- The upper skin of a pallet fork; the pallet rests on it.
- Datum: y = 0 at the heel face that the pallet touches, x from the fork's middle.
- It lies on two upright bars, 20 thick, with outer faces 186 apart. Their top edges run from y = -10 to 1,050; behind that the bars rise as shanks, 146 apart inside. At the first load wheel they are 33 deep below the plate.
- The fork ends at y = 1,200.
- Lowered, its upper face is 90 mm above the floor and has to enter a 100 mm high opening. Load wheels 80 mm high and 60 wide stand below, at y = 432 and 564. They share a bogie that rocks 3° on an uneven floor, which lifts one of them by 3.5 mm.
- Load: 750 kg, through three boards, each 145 wide.
- A sensor hangs below near the tip, on two M5 screws at x = ±14, y = 1,148.
- 80 a year, indoors.

Only 10 mm lies between the load wheels and the upper face, so the skin is an 8 mm plate and keeps 2 mm of air on a level floor. S355 is enough: three boards put 7,358 / 435 = 17 N on each millimetre of length. Across the 146 mm between the bars that bends the plate to about 29 MPa. The last board rests beyond the bars' ends, where the plate alone would bear 96 MPa. The plate is also the upper flange of the whole fork: at the first load wheel the two boards beyond it bend bars and plate together with 2.1 kN m. Beside a 70 mm wheel hole, this pulls the plate with about 95 MPa, and with a little over twice that at the hole's rim, still well under 355.

The outline is laser-cut. A 90 mm tail, 146 wide, is welded in between the shanks. Over the last 150 mm the plate narrows from 186 to 70 mm, so the fork finds the opening when it arrives a little off line. The tip is ground to a 10° ramp over 30 mm, which leaves an edge under 3 mm thick to slide beneath the boards.

The sensor's M5 holes are tapped right through. Two 70 mm holes lie over the load wheels: a wheel that the floor lifts by 3.5 mm reaches 1.5 mm into the plate, and its 60 mm tyre would rub on the rim of a 50 mm hole. Where it enters the plate the tyre is 60 mm wide and 22 mm long, 64 mm from corner to corner, so it stays 3 mm clear of the rim all round. The plate is powder-coated with the welded fork.

The part in build123d (millimetres):

```python
"""Fork top. The heel face, the brief's y = 0, lies at y = 330 here; z = 0 is the plate's middle."""

import math
from build123d import *

FORK_W = 186
FORK_T = 8
HEEL_Y = 330
FORK_L = 1200
FORK_BAR_T = 20
HEEL_T = 10
FORK_TAPER = 150
FORK_TIP_W = 70
FORK_TAIL = 90
TIP_Y, RAMP_L, RAMP_ANGLE = HEEL_Y + FORK_L, 30, 10  # a ground ramp leads each tip under a pallet's boards
TIP_SENSOR_Y = TIP_Y - 52
TIP_SCREWS = [(-14, 0), (14, 0)]
BOGIE_Y = 828
BOGIE_HALF = 66
CUT = Mode.SUBTRACT


def sin(degrees):
    return math.sin(math.radians(degrees))


def cos(degrees):
    return math.cos(math.radians(degrees))


def moved(points, u, v):
    return [(p[0] + u, p[1] + v, *p[2:]) for p in points]


def mirrored(points):
    """The points, then their mirror images in the opposite order: a whole outline or pattern from its right half."""
    return [*points, *((-p[0], *p[1:]) for p in reversed(points) if p[0])]


def outline(*corners, mode=Mode.ADD):
    """A polygon in the current sketch; a third number rounds that corner."""
    face = Face(Wire.make_polygon([c[:2] for c in corners]))
    for u, v, radius in (c for c in corners if len(c) == 3):
        face = face.fillet_2d(radius, [face.vertices().sort_by_distance((u, v, 0))[0]])
    add(face, mode=mode)


def holes(diameter, centres):
    with Locations(*centres):
        Circle(diameter / 2, mode=CUT)


RAMP_DROP = RAMP_L * sin(RAMP_ANGLE) / cos(RAMP_ANGLE)

with BuildPart() as top:
    with BuildSketch():
        between, heel = FORK_W / 2 - FORK_BAR_T, HEEL_Y - HEEL_T  # its tail is welded in between the shanks
        outline(*mirrored([(between, heel - FORK_TAIL), (between, heel), (FORK_W / 2, heel), (FORK_W / 2, TIP_Y - FORK_TAPER, 60), (FORK_TIP_W / 2, TIP_Y, 20)]))
        holes(70, [(0, BOGIE_Y + way * BOGIE_HALF) for way in (-1, 1)])  # room for a load wheel that the floor lifts
        holes(5, moved(TIP_SCREWS, 0, TIP_SENSOR_Y))
    extrude(amount=FORK_T / 2, both=True)
    with BuildSketch(Plane.YZ):
        outline((TIP_Y - RAMP_L, FORK_T / 2), (TIP_Y, FORK_T / 2 - RAMP_DROP), (TIP_Y, FORK_T / 2))
    extrude(amount=FORK_W / 2, both=True, mode=CUT)

result = top.part
```
